Two piston rods drive one plate, which runs on its own precise guide. Each rod needs an end piece that pushes and pulls the plate but lets it sit a little off the rod's axis, or the rod seals wear.

From the rod's front end face, forward: the rod is 6 mm across with an M3 thread 9 deep. The plate's back face lies 1.7 ahead. There the plate has a slot 7 wide for a depth of 3.4, which then widens to 11 for the remaining 4.6 up to its front face. Both are open at the bottom; the plate is lowered over the fitted end piece.

Each rod pushes with up to 79 N and pulls with 59 N. Allow at least 0.25 mm of sideways float and no more than 0.3 of end play. Nothing may stand out of the front face. 6,000 a year, in humid air.

This is a spool, turned from stainless 303, which machines well and needs no plating that would wear off at the faces that rub.

A flange 10 mm across and 1.5 thick pushes on the plate's back. A neck 6.4 mm across passes the 7 mm slot with 0.3 each side, and its 3.6 length gives the 3.4 mm fork 0.2 of end play. A 10 mm head, 4 long, pulls. It has 0.5 each side in the wide slot and ends 0.6 below the front face.

The flange bears on at least 15 mm² beside the slot, so 79 N makes about 5 MPa.

One M3 screw through the middle holds the spool. Its head sinks into a counterbore 5.8 across and 3.1 deep, inside the spool's head, so the neck keeps a full 1.5 mm wall round the 3.4 mm hole.

The model, in build123d:

```python
"""Floating bushing. A spool: z = 0 is the head that shows in the end plate."""

from build123d import *

CLEAR = {2: 2.2, 3: 3.4, 4: 4.5}  # clearance holes
EDGE = 0.3  # the broken outer rim at each end
PLATE_T = 8
SOCKET_DEEP = 4.6
BUSH_D, BUSH_HEAD, BUSH_NECK_D, BUSH_FLANGE, BUSH_PLAY = 10, 4, 6.4, 1.5, 0.2
BUSH_CBORE_D, BUSH_CBORE_DEEP = 5.8, 3.1
BUSH_NECK_L = PLATE_T - SOCKET_DEEP + BUSH_PLAY
BUSH_L = BUSH_HEAD + BUSH_NECK_L + BUSH_FLANGE
DOWN = (0, 0, -1)


def facing(way, points):
    """Places on a face that looks that way."""
    return Locations(*[Plane(point, z_dir=way).location for point in points])


def turned(profile):
    """The half section (radius, z) of a round piece."""
    with BuildSketch(Plane.XZ) as half:
        Polygon(*profile, align=None)
    return half.sketch


r, neck, flange = BUSH_D / 2, BUSH_NECK_D / 2, BUSH_HEAD + BUSH_NECK_L
with BuildPart() as bushing:
    revolve(turned([(0, 0), (r - EDGE, 0), (r, EDGE), (r, BUSH_HEAD), (neck, BUSH_HEAD), (neck, flange), (r, flange), (r, BUSH_L - EDGE), (r - EDGE, BUSH_L), (0, BUSH_L)]), Axis.Z)
    with facing(DOWN, [(0, 0, 0)]):
        CounterBoreHole(CLEAR[3] / 2, BUSH_CBORE_D / 2, BUSH_CBORE_DEEP)

result = bushing.part
```
